The drive of a robot carriage sits on a sliding plate, 15 mm thick, that lies on the 30 mm carriage plate. To set the play between pinion and rack, a fitter slackens the sliding plate, moves it up to 3 mm either way from its middle position and clamps it again. He needs a fine, steady push toward the rack, and something that holds the setting while he tightens.

Datum: the carriage plate's top, and the sliding plate's straight rear edge in middle position. Two M8 threads are ready in the carriage plate, 44 mm apart and 20 mm behind that edge. The teeth can push the drive back with 1,900 N. The area behind is open for a hand tool. Light oil and chips are normal. One per carriage, 200 carriages a year.

A fixed block with an M8 adjusting screw gives 1.25 mm a turn, fine enough to set tooth play by hand. The block is cut from 20 mm S235 plate by laser, and its cross thread is then drilled and tapped.

It measures 70 × 20 × 20 mm. Two 9 mm holes, 44 mm apart, take the M8 screws into the carriage plate. At 16 kN each they hold 2×16×0.15 = 4.8 kN by friction, against 1.9 kN from the teeth.

The adjusting thread crosses the block at 9 mm height, so the screw meets the 15 mm plate's edge near its middle and doesn't lift it. The block's front stands 10 mm behind the edge, which leaves room for the 3 mm of backward travel. With a 35 mm screw, 5 mm remain under its head for the forward travel.

CAD program (OpenSCAD, mm):

```openscad
// Pusher. Its screw sets the mesh of the pinion.
//
// z = 0 is the carriage plate's top. y = 0 lies 20 mm behind the sliding plate's
// rear edge in middle position, and the rack is toward -y.

$fn = 96;
eps = 0.01;

CLEAR_8 = 9;
PUSHER_SCREWS = [-22, 22];

difference() {
    translate([-35, -10, 0])
        cube([70, 20, 20]);

    for (x = PUSHER_SCREWS)
        translate([x, 0, -eps])
            cylinder(d = CLEAR_8, h = 20 + 2 * eps);

    translate([0, 0, 9])
        rotate([90, 0, 0])
            cylinder(d = 8, h = 20 + 2 * eps, center = true);
}
```
